- Closes the filling port in the underside of a bench chiller permanently, once 120 mL of water is in. Nobody opens it again.
- Port, in polypropylene copolymer: bore 8.0 mm at its outer face, narrowing inward by 1° a side, 3 mm deep. The outer 0.7 mm is counterbored to 10.4 mm.
- The face round the port is 14 mm across with a sharp edge, and lies 2.5 mm above the bench, facing down.
- The underside can bulge by 0.5 mm under pressure; the plug must still clear the bench.
- Freezing water raises the inside to 0.4 bar, about 2 N on the bore.
- -20 to +40 °C; water inside, soapy water, ethanol and dilute bleach outside.
- 10,000 a year.

At 2 N the load is trivial; what matters is a lasting seal in a shallow space. The same PP copolymer as the port lets the plug be fused in ultrasonically, with no gasket or thread.

The shank is 8.5 mm across at the head and tapers 1° a side like the bore, so it melts 0.25 mm all round over about 2 mm of depth. A 0.4 mm chamfer starts it straight. Flash collects in the counterbore, under the head.

The 13 mm head lands on the face outside the counterbore and sets the depth. At 1.5 mm thick it leaves 1 mm to the bench, and 0.5 mm when the underside bulges.

A 5 mm core in the shank keeps the injection-moulded section near the head's thickness. It opens inward, so the outside stays flat. The mould parts at the head's shoulder and feeds through its rim, clear of the weld.

CAD program (CadQuery, mm):

```python
"""Fill plug."""

from math import radians, tan
import cadquery as cq

FIT_DRAFT = 1
FIT_SLOPE = tan(radians(FIT_DRAFT))
RIM_BLEND = 0.8
SHEAR, TONGUE_H, LEAD, TRAP = 0.25, 2.3, 0.4, 0.7  # overlap a face, depth of entry, lead-in, room for the flash
GROOVE_H = TONGUE_H + TRAP
PORT_D = 8
HEAD_D = 13
HEAD_T = 1.5
PLUG_WALL = 1.5

shank, core = PORT_D / 2 + SHEAR, PORT_D / 2 - PLUG_WALL
plug = (
    cq.Workplane("XZ")
    .polyline([
        (0, -HEAD_T), (HEAD_D / 2 - HEAD_T * FIT_SLOPE, -HEAD_T), (HEAD_D / 2, 0), (shank, 0), (shank - GROOVE_H * FIT_SLOPE, GROOVE_H),
        (core, GROOVE_H), (core - GROOVE_H * FIT_SLOPE, 0), (0, 0),
    ])
    .close()
    .revolve(360, (0, 0, 0), (0, 1, 0))
)
plug = plug.faces(">Z").edges(cq.selectors.RadiusNthSelector(-1)).chamfer(LEAD)
plug = plug.edges(cq.selectors.RadiusNthSelector(0)).fillet(RIM_BLEND)

result = plug
```
